Clamps one electrode of a fibre splicer's arc and shields its live end. Users take it off to change electrodes, without tools. Datum: electrode axis at x 0, y measured outwards from the splice, seat's top face at z 0.

- Electrode: 2 mm shaft lying half sunk in the seat; brass cap 4 mm diameter, y 17 to 20.
- Contact strip in a channel of the seat, below z 0: x -12.5 to 1.5, y 17.2 to 19.8. Up to 4 kV.
- Room on the seat's top: x -12.5 to 4.5, y 9 to 21.2.
- M2.5 thread in the seat at x -7, y 12.3, starting at z 0. Its thumb screw is 6 mm long, needs 2.5 mm of thread and bears on a 4.6 mm shoulder.
- Leave y below 8 open for the arc and the cameras' light.
- The electrode must be gripped whatever the tolerances.
- 6,000 a year.

A flat plate pressed on the seat might miss the electrode by a few hundredths. So this cover touches at two places only: the electrode, and a heel 0.3 mm high at the opposite end. The thumb screw pulls between them, and about two fifths of its force always reaches the electrode.

The material is PPS-GF40, injection-moulded: it insulates, stands the heat near an arc and does not creep away from the screw. The plate's top is at z 3.2, which leaves the 6 mm screw 2.8 mm in its thread.

A round groove takes the upper side of the shaft. A wider pocket clears the brass cap by 0.15 mm and leaves 1 mm of plastic above it. The plate reaches out over the whole contact strip, so strip and cap are covered from above. It starts at y 9.2, clear of the arc.

CAD program (CadQuery, mm):

```python
"""Electrode cover. It bears on the electrode and on its heel, with the thumb screw between, and hoods cap and contact."""

import cadquery as cq

THUMB = (-7, 12.3)
CAP_Y = 18.5
CONTACT_X = -12.5

heel = cq.Workplane("XY", origin=(CONTACT_X, 10.2, 0)).box(1.4, 16 - 10.2, 0.3, centered=False)
contact_bore = cq.Workplane("XZ", origin=(0, 8, 0)).circle(2 / 2).extrude(-(CAP_Y - 8))
cap_bore = cq.Workplane("XZ", origin=(0, CAP_Y, 0)).circle(4.3 / 2).extrude(1.7, both=True)

result = (
    cq.Workplane("XY", origin=(CONTACT_X, 9.2, 0.3))
    .box(3.8 - CONTACT_X, 21.2 - 9.2, 3.2 - 0.3, centered=False)
    .edges("|Z")
    .fillet(1)
    .union(heel)
    .cut(contact_bore)
    .cut(cap_bore)
    .faces(">Z")
    .workplane(origin=(0, 0, 0))
    .pushPoints([THUMB])
    .hole(2.7)
)
```
